- Two circuit boards stand at different heights on a cold plate, and this part carries a 60 MHz signal from one to the other.
- Each generator has four such places. Two bring about 4 W from the driver board to an amplifier; two take 1,350 W at 50 ohm from an amplifier to the combiner board.
- Datum: the top edge of the amplifier board.
- The other board's edge is 20 mm away, and its top face is 7.2 mm lower. This is the same in all four places.
- Both boards have a pad on top that runs inwards from the edge, on the part's centre line.
- An earthed screw head, 5.6 mm across, stands on the lower board, at the closest place 10 mm to the side of that centre line.
- The boards are fixed before the part goes on, from above.
- 1,600 a year are needed, without dies.

Gap and step are the same in all four places, so one part serves them all, sized for the 1,350 W output. It is a strip of 0.5 mm copper, laser cut, bent twice and silver plated.

- **Current:** √(1,350 / 50) = 5.2 A rms. At 60 MHz it runs in the outer 8 µm or so, so width counts and thickness hardly does.
- **Width:** 8 mm, with both faces conducting, gives about 0.13 mm² of silver. Over some 27 mm between the pads that is 1.6 × 10⁻⁵ × 27 / 0.13 = 3.3 mΩ, or 0.09 W.
- **Clearance:** the strip passes the earthed screw head at 3.2 mm, with √(2 × 1,350 × 50) = 367 V peak on it.
- **Step:** the upright part stands 0.75 mm short of the lower board's edge. The bend ends before the board begins, so the foot lies flat.
- **Feet:** each overlaps its board by 9 mm for soldering.

The model, in CadQuery:

```python
"""RF link. Steps down from an amplifier board's edge to the next board."""

import cadquery as cq


def grid(xs, ys, z=0):
    return [(x, y, z) for x in xs for y in ys]


PLATE_Z = 58
PLATE_T = 20
TOP = PLATE_Z + PLATE_T / 2
WATER_X = 147.5
PASSES = 6
TUBE_R = WATER_X / (PASSES - 1)
AMP_X, AMP_Y, AMP, SPREADER_T, BOARD_GAP = (-4 * TUBE_R, 0), 152, (96, 140, 0.8), 8, 20
AMPS = grid(AMP_X, [AMP_Y], TOP + SPREADER_T + AMP[2])  # top faces of the amplifier boards
LINK = (8, 0.5)
DRIVER = (182, 56, 1.6)

width, t = LINK
low, knee = TOP + DRIVER[2] - AMPS[0][2] + t / 2, BOARD_GAP - 1
near, far = knee - t / 2, knee + t / 2  # the two sides of the upright
bottom, step = low - t / 2, low + t / 2  # the two sides of the lower end

at = cq.selectors.NearestToPointSelector

result = (
    cq.Workplane("YZ")
    .polyline([
        (-9, 0), (near, 0), (near, bottom), (BOARD_GAP + 9, bottom),
        (BOARD_GAP + 9, step), (far, step), (far, t), (-9, t),
    ])
    .close()
    .extrude(width / 2, both=True)
    # insides of the bends
    .edges(at((0, near, 0)) + at((0, far, step)))
    .fillet(t)
    # outsides of the bends
    .edges(at((0, far, t)) + at((0, near, bottom)))
    .fillet(2 * t)
)
```
